A gripper turns through 90° on a short shaft, moved by an air cylinder. This part holds both. Datum: x from the front face of the bar it is bolted to, y from the middle of its screws, z from the shaft's axis.

- Bar: 10 mm thick, top edge at z 1. M4 screws from behind at y ±28, z -6.5; 4 mm pin holes at y ±14.
- Shaft: 10 mm, along y at x 57. Its 16 mm head starts at y -34.7, the gripper at y -40 and the crank at y 3.8.
- Cylinder: 21.2 mm wide at its pivot and 23 mm from 13 mm behind it, pivoting on 5 mm pins at x 1, y 17.5, z 47. It pushes with 121 N, about 45° downward.
- Proximity switch: two M3 at x 36, y -10.5 and -2.5, on a face at z 14.
- A stop block is fixed under the shaft with two M4 at y -20.5 and -10.5. It straddles the lowest 2 mm of the shaft's block, x 46 to 67, with 0.04 mm of room on each side.
- A clip for the gripper's hoses hangs under the roof from one M3 at x 23, y -12.5, z 1.2.
- Dry air, no regular oiling. 500 a year.

Shaft and cylinder pivot must stay parallel, so one piece carries both. It is milled from a 6061 block, from both flanks, from above and from below. The cut from below leaves the corner between foot and roof square; a cutter from the flank would leave a radius there, and the bar's edge would hold the foot off.

A foot bears on the bar's front face. A roof reaches back over the bar with 0.2 mm of room, so only the face locates the bracket. Two pins, one of them diamond-shaped, set its place.

The shaft's block is 38 mm long. Its 12 mm bore takes a dry PTFE-lined bush, 10 mm long, at each end. The stop block's threads break into the bore between the bushes, where they touch neither.

Two ears, 6 mm thick and 22 mm apart, rise to the cylinder's pivot, 33 mm above the roof. The forward part of the push, 83 N, bends each 19 mm wide ear with 42 N × 33 mm, only 4 MPa.

The foot is drilled and reamed in a jig. Paint is masked from bores and threads, from the faces toward the bar, and from the lower end of the shaft's block, where a coat would fill the stop block's 0.04 mm.

The model, in CadQuery:

```python
"""Swing bracket. The brief's datum lies at x 323, y -101.5, z 74 of this program; the axes point the same way."""

import cadquery as cq

PITCH = {3: 0.5}


def grid(us, vs):
    return [(u, v) for u in us for v in vs]


def pair(half, middle=0):
    return middle - half, middle + half


DIAMOND_SHANK = 5  # where one of its holes runs through, a diamond pin is stepped, and its shoulder shuts it in
BAR_X = (313, 323)
BAR_Z = (25, 75)
BRACKET_Y, BRACKET_ARM, BRACKET_FOOT, BRACKET_TOP, EAR_T = (-136, -67), -98, 340, 88, 6
BRACKET_MID, BRACKET_ROOF = sum(BRACKET_Y) / 2, BAR_Z[1] + 0.2
SWING_AXIS, TRUNNION, SWING_CYLINDER_Y, TRUNNION_HALF = (380, 74), (324, 121), -84, 11
SWING_BLOCK = (11, 10)
SWING_BUSH = (10, 12, 10)
BRACKET_SCREW_D, BRACKET_SCREWS = 4, grid(pair(28, BRACKET_MID), [67.5])
BRACKET_PIN_D, BRACKET_PINS = 4, grid(pair(14, BRACKET_MID), [67.5])
SENSOR_SCREW_D, SENSOR_SCREWS = 3, grid([359], (-112, -104))
STOP_BLOCK_SCREW_D, STOP_BLOCK_SCREWS = 4, grid([SWING_AXIS[0]], (-122, -112))
CLIP_WALL = 1.2
CLIP_SCREW_D, CLIP_SCREW_LENGTH, SWING_CLIP = 3, 8, (346, -114)


def across_y(y):
    """A workplane in x and z at y, that extrudes towards -y."""
    return cq.Workplane("XZ", origin=(0, y, 0))


(x, z), roof, ear = SWING_AXIS, BRACKET_ROOF, (BAR_X[0], 2 * TRUNNION[0] - BAR_X[0] - 3)
width = BRACKET_Y[1] - BRACKET_Y[0]

bracket = (
    across_y(BRACKET_Y[1])
    .polyline([
        (BAR_X[1], 60), (BRACKET_FOOT - 3, 60), (BRACKET_FOOT, 63), (BRACKET_FOOT, BRACKET_TOP),
        (BAR_X[0], BRACKET_TOP), (BAR_X[0], roof), (BAR_X[1], roof),
    ])
    .close()
    .extrude(width)
)

back, low, front = x - SWING_BLOCK[0], z - SWING_BLOCK[0], x + SWING_BLOCK[1]
arm = (
    across_y(BRACKET_ARM)
    .polyline([
        (BRACKET_FOOT, roof), (back, roof), (back, low), (front, low),
        (front, BRACKET_TOP), (BRACKET_FOOT, BRACKET_TOP),
    ])
    .close()
    .extrude(BRACKET_ARM - BRACKET_Y[0])
)
bracket = bracket.union(arm)

top = TRUNNION[1] + 11
for y in pair(TRUNNION_HALF + EAR_T / 2, SWING_CYLINDER_Y):
    bracket = bracket.union(
        across_y(y + EAR_T / 2)
        .polyline([
            (ear[0], BRACKET_TOP), (ear[1], BRACKET_TOP), (ear[1], top - 4),
            (ear[1] - 4, top), (ear[0] + 4, top), (ear[0], top - 4),
        ])
        .close()
        .extrude(EAR_T)
    )

bracket = bracket.cut(across_y(BRACKET_Y[1]).center(*TRUNNION).circle(5 / 2).extrude(width))
bracket = bracket.cut(across_y(BRACKET_Y[1]).center(*SWING_AXIS).circle(SWING_BUSH[1] / 2).extrude(width))

bracket = bracket.cut(
    cq.Workplane("YZ", origin=(BAR_X[1], 0, 0))
    .pushPoints(BRACKET_SCREWS)
    .circle(BRACKET_SCREW_D / 2)
    .extrude(BRACKET_FOOT - BAR_X[1])
)
for pin, d in zip(BRACKET_PINS, (BRACKET_PIN_D, DIAMOND_SHANK)):
    bracket = bracket.cut(
        cq.Workplane("XY", origin=(BAR_X[1], *pin))
        .polyline([(0, 0), (7 + 0.3 * d, 0), (7, d / 2), (0, d / 2)])
        .close()
        .revolve(360, (0, 0), (1, 0))
    )

bracket = bracket.cut(
    cq.Workplane("XY", origin=(0, 0, roof))
    .pushPoints(SENSOR_SCREWS)
    .circle(SENSOR_SCREW_D / 2)
    .extrude(BRACKET_TOP - roof)
)

# blind, with the drill's run-out
run_out = 1.6 * PITCH[CLIP_SCREW_D]
thread = CLIP_SCREW_LENGTH + run_out - 2 * CLIP_WALL
for d, depth in ((CLIP_SCREW_D, thread), (CLIP_SCREW_D - PITCH[CLIP_SCREW_D], thread + run_out)):
    bracket = bracket.cut(cq.Workplane("XY", origin=(*SWING_CLIP, roof)).circle(d / 2).extrude(depth))

bracket = bracket.cut(
    cq.Workplane("XY", origin=(0, 0, low))
    .pushPoints(STOP_BLOCK_SCREWS)
    .circle(STOP_BLOCK_SCREW_D / 2)
    .extrude(z - low)
)

result = bracket
```
